- A drone's arm folds by hand through 75 degrees on this pin; eight arms a craft, 1,600 pins a year.
- The fork on the hub has two ears, each 6 mm thick, 34 mm over their outer faces, with reamed 4 mm holes.
- Between them sits the arm's lug, 21.6 mm wide, also bored 4 mm. Both are aluminium.
- In flight at full thrust the lug pulls on the pin with about 260 N, square to it.
- A school must be able to take the pin out with hand tools to change an arm, and it must not work out by itself under vibration.
- Used outdoors in dry weather, with dust and no regular oiling.

Strength is not the issue: 260 N in double shear over two 12.3 mm² sections is about 11 MPa. Wear and rust matter more, so the pin is 420 stainless steel, turned, hardened to 48 HRC and ground.

The diameter is 3.96 mm, which leaves 0.04 mm in the reamed holes: free to turn by hand, with little shake at the end of a long arm.

A headless pin with a groove at each end can leave from either side. The grooves are 3.2 mm in diameter and 0.65 mm wide for standard E-clips. Their inner faces are 34.1 mm apart, so the clips do not squeeze the 34 mm fork. Beyond each groove a 1.5 mm collar backs the clip, which makes the pin 38.4 mm long. Chamfers of 0.4 mm lead it through the three holes.

The part in FreeCAD (millimetres):

```python
"""Fold pin."""

import FreeCAD as App
import Part
from FreeCAD import Vector

CLIP_GROOVE_D = 3.2
CLIP_GROOVE_W = 0.65
PIVOT_D = 4
BRACKET_W = 34
PIN_PLAY, PIN_END, PIN_EDGE = 0.04, 1.5, 0.4
PIN_GRIP = BRACKET_W + 0.1
PIN_L = PIN_GRIP + 2 * (CLIP_GROOVE_W + PIN_END)


def half_section(points):
    corners = [Vector(x, 0, z) for x, z in points]
    return Part.Face(Part.makePolygon(corners + corners[:1]))


r, groove, end = (PIVOT_D - PIN_PLAY) / 2, CLIP_GROOVE_D / 2, PIN_L / 2
side = [(r, PIN_GRIP / 2), (groove, PIN_GRIP / 2), (groove, end - PIN_END), (r, end - PIN_END), (r, end - PIN_EDGE), (r - PIN_EDGE, end), (0, end)]
pin = half_section([(x, -z) for x, z in side[::-1]] + side).revolve(Vector(0, 0, 0), Vector(0, 0, 1), 360)

result = pin
Part.show(result)
```
